Three lithium cells of 84 x 33.4 x 7.2 mm, stacked flat, need a V-0 flame-retardant tray that clips into an aircraft's belly; a lid is welded on later. The belly's opening is 102.3 x 37.1 mm, its corners rounded to a radius of 2.45 mm in front and 8.45 mm behind, and the roof above it lies 26.3 mm over the pack's underside. The pack sits 0.45 mm behind the opening's front edge. The belly's floor offers a ledge 7.1 mm above that underside at both ends. The pack hangs on the front ledge, swings up 13 degrees and is held behind by a separate sliding latch, 9.6 mm wide with 1.6 mm of travel and a spring that needs 5.4 mm. It must not go in backwards. A circuit board of 32.6 x 21.2 x 1 mm stands across the rear end, with a 3.2 x 7 mm key and four lamps to be reached from below. The cells swell by up to a tenth. The pack weighs about 165 g and sees 3 g; 60,000 a year.

Cells and opening leave little between them, so the walls are 1 mm: outside 100 x 36.2 mm, inside just wider than the cells. A tenth of the 21.6 mm stack is 2.16 mm, and a tray 24.7 mm deep would leave 2.1 mm over it, 0.06 mm too little. At 24.8 mm deep the tray leaves 2.2 mm for swelling, and with a 1 mm lid there is still 0.5 mm under the roof. I mould it in the V-0 grade of PC-ABS, open at the top, with 0.55 degrees of draft.

A hook 12 mm wide reaches 2.3 mm forward at ledge height, so about 1.8 mm of it rests on the belly. It is the one feature that needs a slide. The front corners have a 2 mm radius and the rear ones 8 mm, so a reversed pack doesn't pass the opening.

The latch runs in a notch through the floor and up the rear wall, open to the top so that the core forms it. A post 1.5 mm thick backs its spring. Ribs on both side walls hold the board upright. The floor has openings for the key and four 1.4 mm lights.

The model, in CadQuery:

```python
"""Battery case."""

import math
import cadquery as cq

DRAFT = 0.55
BELLY_Z = 24.5
BELLY_WALL = 1.3
BATTERY_AT, BATTERY, BATTERY_WALL = (7, 0, 18.7), (100, 36.2, 24.8), 1  # the depth leaves 2.2 over the cells, which swell by 2.16
BATTERY_R = (2, 8)  # front and rear corners: turned round, the pack doesn't pass the bay's mouth
LEDGE_Z = BELLY_Z + BELLY_WALL - BATTERY_AT[2]  # hook and latch lie on the belly's floor
HOOK = (2.3, 12, 1.8)
LATCH_W = 9.6
LATCH_X = 47.7
LATCH_TRAVEL = 1.6
LATCH_PLAY = 0.15
SPRING_POST = (40.8, 42.3, 2.7, 6.2)
PACK_BOARD, PACK_BOARD_AT = (32.6, 21.2, 1), (36.4, 0, 13.6)
KEY_X, KEY, PIP_Y, PIP_D = 38.6, (3.2, 7), (-12, -8, 8, 12), 1.4


def slope(height, draft=DRAFT):
    return abs(height) * math.tan(math.radians(draft))


def drafted(x0, x1, y0, y1, z0, z1, grow=0):
    """A block that has its size at z0 and widens toward z1."""
    length, width = x1 - x0 + 2 * grow, y1 - y0 + 2 * grow
    wider = 2 * slope(z1 - z0)
    return (
        cq.Workplane("XY", origin=((x0 + x1) / 2, (y0 + y1) / 2, z0))
        .rect(length, width)
        .workplane(offset=z1 - z0)
        .rect(length + wider, width + wider)
        .loft(ruled=True)
    )


PACK_END, PACK_SIDE = BATTERY[0] / 2, BATTERY[1] / 2


def pack_plan(grow, z):
    return (
        cq.Sketch()
        .rect(BATTERY[0] + 2 * grow, BATTERY[1] + 2 * grow)
        .vertices("<X")
        .fillet(BATTERY_R[0] + grow)
        .reset()
        .vertices(">X")
        .fillet(BATTERY_R[1] + grow)
        .reset()
        .moved(cq.Location(cq.Vector(0, 0, z)))
    )


def pack_solid(inset=0, past=0):
    top = BATTERY[2] + past
    return (
        cq.Workplane("XY")
        .placeSketch(pack_plan(-inset, top), pack_plan(-inset - slope(top - inset), inset))
        .loft(ruled=True)
    )


def latch_slot():
    """The notch in which the latch runs: through the floor, and up the end wall, where the lid's tongue shuts it."""
    half = LATCH_W / 2 + LATCH_PLAY
    return drafted(LATCH_X - LATCH_TRAVEL, PACK_END + 2, -half, half, -0.1, BATTERY[2] + 1)


def pack_hook():
    reach, width, height = HOOK
    return (
        cq.Workplane("YZ", origin=(0.6 - PACK_END, 0, LEDGE_Z + height / 2))
        .rect(width, height)
        .workplane(offset=-reach - 0.6)
        .center(0, (0.04 - 0.7) / 2)
        .rect(width - 2 * 0.3, height - 0.7 - 0.04)
        .loft(ruled=True)
    )


x, half = PACK_BOARD_AT[0], PACK_SIDE - 0.5
post = drafted(*SPRING_POST[:2], -SPRING_POST[2], SPRING_POST[2], SPRING_POST[3], 0, -0.02)
stop = drafted(x + PACK_BOARD[2] + 0.2, x + PACK_BOARD[2] + 1.1, half - 1.8, 30, 12, 0)  # the board stands in front of these
rest = drafted(x - 0.3, x + PACK_BOARD[2] + 0.5, half - 2.4, 30, PACK_BOARD_AT[2] - PACK_BOARD[1] / 2, 0)
room = (
    pack_solid(BATTERY_WALL, 1)
    .cut(post)
    .cut(stop)
    .cut(stop.mirror("XZ"))
    .cut(rest)
    .cut(rest.mirror("XZ"))
)

key = (
    cq.Workplane("XY", origin=(KEY_X, 0, -1))
    .rect(KEY[0] + 2 * 0.1, KEY[1] + 2 * 0.1)
    .extrude(3)
    .edges("|Z")
    .fillet(1.2 + 0.1)
)
pips = (
    cq.Workplane("XY", origin=(KEY_X, 0, -1))
    .pushPoints([(0, y) for y in PIP_Y])
    .circle(PIP_D / 2)
    .extrude(3)
)

case = (
    pack_solid()
    .faces("<Z")
    .edges()
    .chamfer(0.6)
    .union(pack_hook())
    .cut(room)
    .cut(latch_slot())
    .cut(key)
    .cut(pips)
)

result = case
```
